A 25 kHz power transformer of about 1.5 kg stands on this base, which ties it to an aluminium chassis plate.

- Datum: the chassis surface, under the middle of the core.
- Core: a ferrite yoke with round ends, 94 x 28 mm, sintered to 2%. It must be located sideways, with its underside 8 mm above the datum.
- A potted coil, 68 mm across, stands on one leg, 33 mm from the middle.
- Two upright M5 rods, one beyond each end of the core, pull a bar down on it. Nothing may stick out below the datum.
- Chassis: four M4 nuts on 152 x 44 mm.
- Room: 172 x 66 mm.
- Load: 75 N in any direction, from a 5 g shock.
- Strong stray field at 25 kHz; the core runs warm.
- 400 a year.

The stray field rules out a steel base, which would heat up, and the warm core rules out soft plastics. G10 glass-epoxy plate is stiff, insulating and cheap to rout in hundreds.

The plate is 168 x 60 x 12 mm. A round-ended pocket, 96.5 x 29 mm and 4 mm deep, locates the core. The largest yoke within 2% is 95.9 x 28.6 mm and still drops in.

The rods stand 148 mm apart. The potted coil reaches 67 mm from the middle and a rod's flank is at 71.5 mm, so 4.5 mm stays free between them.

Their M5 threads are tapped straight into the plate. The rods reach 11 mm into it, nearly 14 pitches, enough for a laminate, and no nut is needed underneath. Four 4.5 mm holes take the chassis screws.

The part in OpenSCAD (millimetres):

```openscad
// Cradle.

$fn = 96;

CLEAR = 4.5;  // M4
CRADLE = [168, 60, 12];
CRADLE_POCKET = 4;
CRADLE_SCREWS = [152, 44];
ROD_PITCH = 148;
CORE_Z = CRADLE[2] - CRADLE_POCKET;
CORE_SEAT = [96.5, 29];
eps = 0.01;

module corners(across, along) {
    for (j = [-1, 1], i = [-1, 1])
        translate([i * across / 2, j * along / 2]) children();
}

module pair(across) {
    for (i = [-1, 1])
        translate([i * across / 2, 0]) children();
}

module rounded(size, radius) {
    offset(r = radius)
        square([size[0] - 2 * radius, size[1] - 2 * radius], center = true);
}

module slot(size) {
    hull()
        pair(size[0] - size[1]) circle(d = size[1]);
}

module hole(d) {
    translate([0, 0, -eps]) cylinder(d = d, h = CRADLE[2] + 2 * eps);
}

difference() {
    linear_extrude(CRADLE[2]) rounded(CRADLE, 4);
    translate([0, 0, CORE_Z])
        linear_extrude(CRADLE_POCKET + eps) slot(CORE_SEAT);
    corners(CRADLE_SCREWS[0], CRADLE_SCREWS[1]) hole(CLEAR);
    pair(ROD_PITCH) hole(5);  // M5
}
```
